- Job: carry one pole through a row of four C13 outlets and grip one blade of each plug.
- Datum: the row's middle in x; z from the steel panel's face, negative inward. The outlets' front is at z 2.
- Blades 4 wide and 2 thick enter at x -36, -12, 12 and 36, their width along x. Each must be gripped within 8 mm of the front.
- The plastic body leaves a lane from x -45.2 to 45.2, 5.7 mm wide, from z -23 to -15.5. From there a pocket of at least 8 x 5 mm round each blade reaches z 0.
- Wires arrive on 6.3 x 0.8 mm push-on receptacles, one at each end so that rows can be chained. Tabs must stand 10 mm behind z -23.
- 16 A in all, continuous, in 45 °C room air.
- Drawing a plug may take 50 N at most over its three blades.
- 48,000 a year.

Four separate contacts would need jumpers between them, so I make all four and both tabs from one strip. Hard brass C260 of 0.8 mm is springy, conducts well and is already the thickness of the tabs. A progressive die pays at this number. The strip is tinned afterwards.

The section is a channel. Above z -15.5 it is slotted into four pairs of jaws, 4 mm wide; below that it stays whole and carries the current. One jaw stands straight and the other leans toward it, to a gap of 1 mm at z -5.2, 7.2 mm behind the front. A 2 mm blade spreads them by 1 mm, with an estimated 10 N, to be measured. Flared lips guide the blade in.

The tabs lie in line with the straight jaws, so they need no bend of their own. Their necks are the narrowest section: 5.5 x 0.8 = 4.4 mm2, or 3.6 A/mm2 at 16 A.

The model, in OpenSCAD:

```openscad
// Outlet rail.

$fn = 96;

BEND = 0.8;
TAB = [6.3, 0.8];
COVE = 0.4;
GANG_PITCH = 24;
OUTLET_WALL = 1.5;
GANG_WELLS = [for (k = [0:3]) (k - 1.5) * GANG_PITCH];
WELL_FLOOR = -14;
OUTLET_BACK = -23;
TAB_END = -33;
OUTLET_DECK = WELL_FLOOR - OUTLET_WALL;
C13_JAW = [4, 1, -5.2];  // width, gap at rest and where they touch: the jaws press a blade with 10 N
JAW_HEEL = 3.3;  // from the straight jaw to the root of the leaning one
JAW_LIP = [1.65, 2.1];  // half the spread of the jaws' lips, and their length
C13_TAB_Y = -(C13_JAW[1] + TAB[1]) / 2;  // the tabs lie in line with the straight jaw
C13_TAB = C13_JAW[0] / 2 + TAB[1] + TAB[0] / 2;  // a tab's middle from the last jaw's
RAIL_TAB = GANG_WELLS[3] + C13_TAB;
LEAD = 1;

wide = C13_JAW[0];
thick = TAB[1];

function unit(v) = v / norm(v);
function left_of(v) = [-v[1], v[0]];

// One side of a bend at p, from heading u to heading v; side is 1 for the left and -1 for the right.
function bend(p, u, v, thick, radius, side) =
    let (
        turn = atan2(cross(u, v), u * v),
        way = sign(turn),
        middle = radius + thick / 2,
        centre = p + way * middle * (left_of(u) + left_of(v)) / (1 + u * v),
        start = atan2(u[1], u[0]),
        steps = max(2, ceil($fn * abs(turn) / 360))
    )
    [for (i = [0:steps])
        let (a = start + turn * i / steps)
        centre + (side * thick / 2 - way * middle) * [-sin(a), cos(a)]];

function strip_side(points, thick, radius, side) =
    let (
        last = len(points) - 1,
        ways = [for (i = [0:last - 1]) unit(points[i + 1] - points[i])]
    )
    [
        points[0] + side * thick / 2 * left_of(ways[0]),
        for (i = [1:last - 1]) each bend(points[i], ways[i - 1], ways[i], thick, radius, side),
        points[last] + side * thick / 2 * left_of(ways[last - 1])
    ];

// The section of a bent sheet whose middle runs through the points; radius is the inside one.
module strip(points, thick, radius) {
    left = strip_side(points, thick, radius, 1);
    right = strip_side(points, thick, radius, -1);
    polygon(concat(right, [for (i = [len(left) - 1:-1:0]) left[i]]));
}

function jaw_section(jaw) =
    let (
        z = jaw[2],
        lip = JAW_LIP[0],
        long = JAW_LIP[1],
        root = OUTLET_BACK + TAB[1] / 2,
        y = (jaw[1] + TAB[1]) / 2
    )
    [[-lip, z + long], [-y, z], [-y, root], [JAW_HEEL - y, root], [y, z], [lip, z + long]];

// A flat tab from its root down to its tip, which has a lead-in; its outer shoulder is chamfered.
module pointed(wide, middle, root, tip, lead) {
    left = middle - wide / 2;
    right = middle + wide / 2;
    polygon([
        [left, root], [left, tip + lead], [left + lead, tip],
        [right - lead, tip], [right, tip + lead],
        [right, root - COVE], [right - COVE, root]
    ]);
}

module jaws() {
    difference() {
        translate([GANG_WELLS[0] - wide / 2, 0, 0])
            rotate([90, 0, 90])
                linear_extrude(GANG_WELLS[3] - GANG_WELLS[0] + wide)
                    strip(jaw_section(C13_JAW), thick, BEND);
        for (k = [0:2])
            translate([GANG_WELLS[k] + wide / 2, -4, OUTLET_DECK])
                cube([GANG_PITCH - wide, 8, -OUTLET_DECK]);
    }
}

module tabs() {
    bottom = OUTLET_BACK + 1.5 * thick + BEND;
    translate([0, C13_TAB_Y, 0])
        rotate([90, 0, 0])
            linear_extrude(thick, center = true) {
                translate([-RAIL_TAB, bottom])
                    square([2 * RAIL_TAB, OUTLET_DECK - bottom]);
                for (side = [0, 1])
                    mirror([side, 0])
                        pointed(TAB[0], RAIL_TAB, OUTLET_DECK, TAB_END, LEAD);
            }
}

union() {
    jaws();
    tabs();
}
```
